- 1,200 a year: a small block that ties the lower edge of a delivery robot's plastic skirt to a steel guard behind it.
- Datum: the screw's axis, at the guard's upper face.
- The guard is level and 3 mm thick, with a 4.5 mm hole. The screw comes from below: a self-tapping 3.5 × 16.
- The skirt is 3 mm ABS. Its inner face stands 6.2 mm from the screw's axis at a height of 7, and leans outward by 5 degrees as it rises. Seen from above it is hollow toward the block, with a radius of about 355 mm.
- The block is fixed to the skirt before assembly, and the guard is put in from below after the skirt.
- A kick on the skirt meets the guard's edge directly. The block only keeps the two from parting.
- Indoors, near a damp floor.

ABS bonds well to an ABS skirt, so the block is sawn from ABS bar and drilled once. No mould is needed.

One end is cut at 5 degrees to match the skirt's lean, so the adhesive film is even from bottom to top. Across the width it is not: the cut is flat and the skirt is hollow by 10² / (2 × 355) = 0.14 mm, so the film is about 0.2 mm thick in the middle and 0.06 at the sides. That calls for a gap-filling adhesive, not a thin solvent cement. The block is 20 wide and 14 high, which gives 280 mm² of bond.

The height also suits the screw. Of its 16 mm, 3 are in the guard and 13 in the block, so the tip stays inside. The 2.8 mm hole goes right through and lets the 3.5 mm screw form its own thread.

The block is 11 deep at mid height, with the hole 6 from the bonded face and 5 from the back. At least 3.6 mm of plastic remains round the hole against splitting. The flat underside rests on the guard, so tightening the screw does not pull on the bond.

The part in CadQuery (millimetres):

```python
"""Skirt boss. Bonded inside the rear skirt; it stands on a guard."""

import math
import cadquery as cq

SIDE = "YZ"
BOSS = (20, 11, 14)
BOSS_REACH = 6
BOSS_LEAN = 5

(width, depth, height), lean = BOSS, BOSS[2] / 2 * math.tan(math.radians(BOSS_LEAN))
boss = (
    cq.Workplane(SIDE)
    .polyline([
        (BOSS_REACH - depth, 0),
        (BOSS_REACH - lean, 0),
        (BOSS_REACH + lean, height),
        (BOSS_REACH - depth, height),
    ])
    .close()
    .extrude(width / 2, both=True)
    .faces("<Z")
    .workplane(origin=(0, 0, 0))
    .hole(2.8)
)

result = boss
```
